A quadcopter's control antenna is a thin T, 149 mm across, that must sit behind and below the metal tail. Two identical holders carry it, one on each rear post; design that holder. 30,000 a year.

Datum: foot of the post, on the deck; y points backward, z up.

- Post: 5 mm across, upright. You slide on from above.
- The deck's edge is 4.3 mm behind the post's axis.
- Another mount comes down on the post after you, with its underside at z = 3.5 mm; it reaches 24 mm back and keeps you down.
- Antenna: a soft round body 4.4 mm across, lying crosswise, axis at y = 30, z = -7.35. It is pushed in from the end.

The antenna weighs 3.4 g, so flight loads are small. Grass, bags and rough landings will bend it, and it must spring back. Keep metal away from it.

It has to give way and return, and it may not disturb the antenna. That points to TPU, injection moulded. The main pull is sideways, along the antenna's eye, and a slide forms the upright bore for the post.

A ring, 8 mm across and 3.5 mm high, fills the height under the next mount, so that mount traps it and no screw is needed. Its bore is 4.8 mm and grips the 5 mm post by 0.2 mm, which keeps the holder from swinging.

The arm leaves the ring flat on the deck, passes the edge, then slopes down to the eye. It narrows from the ring's 8 mm to 4.6 mm. On the slope it is about 8 mm deep; the flat part next to the ring is only 3.5 mm deep, so a rough landing bends it there.

The eye is 10 mm across with a 4.2 mm bore and holds the 4.4 mm body by friction. The holder is symmetrical, so one mould serves left and right.

The part in build123d (millimetres):

```python
"""Antenna fork. One of the two arms that carry the receiver's antenna; its origin is the foot of a tail post."""

import math
from build123d import *

UP = (Align.CENTER, Align.CENTER, Align.MIN)
BUTTON_H = 1.65
BRACE_T = 3
ARM_T = 6
MAIN_T = 3
BRACE_Z = BUTTON_H
ARM_Z = BRACE_Z + BRACE_T
MAIN_Z = ARM_Z + ARM_T
DECK_Z = MAIN_Z + MAIN_T
TAIL_POST = (13, 92)
POST_D = 5
EYE_Y, EYE_Z, EYE_D, FORK_W, FORK_RING_H, SLEEVE_D = 122, 6.3, 10, 4.6, 3.5, 8
SOFT_GRIP, DIPOLE_BODY_D = 0.2, 4.4  # the TPU pieces are moulded this much smaller than what they hold
EYE_BORE, FORK_BORE = DIPOLE_BODY_D - SOFT_GRIP, POST_D - SOFT_GRIP
FORK_SIDE = [(3, 0, 0), (10.5, 0, 3), (17, -6.5, 3), (30, -11.3, 0), (31.5, -2.7, 0), (12.5, 3.5, 4), (3, 3.5, 0)]  # (behind the post, over the deck, radius)


def outline(corners):
    """A face through corners (x, y, radius), each rounded to its radius."""
    points, bends = [Vector(x, y) for x, y, _ in corners], []
    for k, (p, (_, _, r)) in enumerate(zip(points, corners)):
        back, on = (points[k - 1] - p).normalized(), (points[(k + 1) % len(points)] - p).normalized()
        half = math.radians(back.get_angle(on)) / 2
        reach = r / math.tan(half)
        bends.append((p + back * reach, p + (back + on).normalized() * (r / math.sin(half) - r), p + on * reach) if r else (p,))
    edges = []
    for bend, after in zip(bends, bends[1:] + bends[:1]):
        if len(bend) == 3:
            edges.append(Edge.make_three_point_arc(*bend))
        edges.append(Edge.make_line(bend[-1], after[0]))
    face = Face(Wire(edges))
    return face if face.normal_at().Z > 0 else -face


with BuildPart() as fork:
    with BuildSketch(Plane.YZ):
        add(outline(FORK_SIDE))
        with Locations((EYE_Y - TAIL_POST[1], EYE_Z - DECK_Z)):
            Circle(EYE_D / 2)
            Circle(EYE_BORE / 2, mode=Mode.SUBTRACT)
    extrude(amount=FORK_W / 2, both=True)
    with BuildSketch():
        Circle(SLEEVE_D / 2)
        with Locations((0, 5)):
            Trapezoid(SLEEVE_D, 10 - SLEEVE_D / 2, 74)
        with Locations((0, 1)):
            Rectangle(SLEEVE_D, 2)
    extrude(amount=FORK_RING_H)
    Cylinder(FORK_BORE / 2, FORK_RING_H, align=UP, mode=Mode.SUBTRACT)

result = fork.part
```
